- Closes one slot of a servo motor's stator after winding, holds the two coils in it, and insulates them from each other; they can belong to different phases on a 750 V supply.
- Slot, measured from the motor's axis: tooth shoes at 15.2 mm, the bottom's film at 22.7 mm on the centre line. The stack is 63 mm long, and the slot liner stands 3 mm out of it at each end.
- Mouth toward the rotor: 2.4 mm wide.
- Nine slots, between parallel-sided teeth 5.5 mm wide; shoes and slot bottoms lie square to each tooth's centre line. The liner is 0.25 mm film and covers the shoes too.
- Free lane between the coils: 1.8 mm, along the slot's centre line.
- Goes in from the end, past finished windings; impregnating resin follows.
- Up to 130 °C.
- 7,200 a year.

A solid stick could close the mouth, but it would leave the lane between the coils empty and the phases parted by enamel alone. One folded strip does all three jobs.

I die-cut it from 0.25 mm PET film and fold it hot. Two feet lie on the liner under the coils and shut the mouth. From them two legs rise through the lane and meet in a ridge. Over the legs the strip is 1.8 mm wide, so it fills the lane and props both coils against their teeth. Two thicknesses of film then lie between the phases.

The ridge stands 22.3 mm from the axis. On the centre line it leaves 0.4 mm to the film at the slot's bottom, and at its rounded corners, where the bottom slopes down by 20°, 0.23 mm, so the wedge slides in without jamming. It is 69 mm long and ends level with the liner, 3 mm outside the iron at both ends. The resin bonds it.

The model, in build123d:

```python
"""Slot wedge. Pushed in after winding. Its feet lie on the liner under both coils and shut the slot; its legs hold the coils and part the phases."""

import math
from build123d import *

SLOTS = 9
STACK_L = 63
TOOTH_W = 5.5
SLOT_TOP = 15.2
LINER_T = 0.25
LINER_OVER = 3
LANE, WEDGE_TOP = 1.8, 22.3  # the lane between two coils passes a winding needle of 1.4; afterwards the wedge fills it


def polar(radius, angle):
    return radius * math.cos(math.radians(angle)), radius * math.sin(math.radians(angle))


def turn(x, y, angle):
    c, s = polar(1, angle)
    return x * c - y * s, x * s + y * c


def both_sides(half):
    """A closed list of corners (x, y, radius) from the half of it that lies at x >= 0."""
    return [*half, *((-x, *rest) for x, *rest in reversed(half) if x)]


def outline(corners, plane=Plane.XY):
    """A sketch through corners (x, y) or (x, y, radius), counter-clockwise."""
    with BuildSketch(plane) as sketch:
        with BuildLine():
            Polyline(*(c[:2] for c in corners), close=True)
        make_face()
        for x, y, radius in (c for c in corners if len(c) > 2 and c[2]):
            fillet(sketch.vertices().sort_by_distance((x, y, 0))[0], radius)
    return sketch.sketch


SLOT_PITCH = 360 / SLOTS


def beside_tooth(across, along, *radius):
    """A point given from a tooth's centre line, seen from the next slot's centre line, on its +X side."""
    return (*turn(-across, along, -SLOT_PITCH / 2), *radius)


def over_shoe(across, inset, *radius):
    """The point so far across from the slot's centre line, and inset above the tooth's shoe."""
    c, s = polar(1, SLOT_PITCH / 2)
    return (across, (SLOT_TOP + inset - across * s) / c, *radius)


def wedge_face(inset):
    """The corners of the wedge's face that lies inset from its hollow side, from one foot over the ridge to the other."""
    across, toe = LANE / 2 - LINER_T + inset, beside_tooth(TOOTH_W / 2 + 2 * LINER_T, SLOT_TOP + LINER_T + inset)
    return both_sides([toe, over_shoe(across, LINER_T + inset, 2 * LINER_T - inset), (across, WEDGE_TOP - LINER_T + inset, LINER_T + inset)])


with BuildPart() as part:
    extrude(outline([*wedge_face(LINER_T), *reversed(wedge_face(0))], Plane.XY.offset(LINER_OVER)), -STACK_L - 2 * LINER_OVER)

result = part.part
```
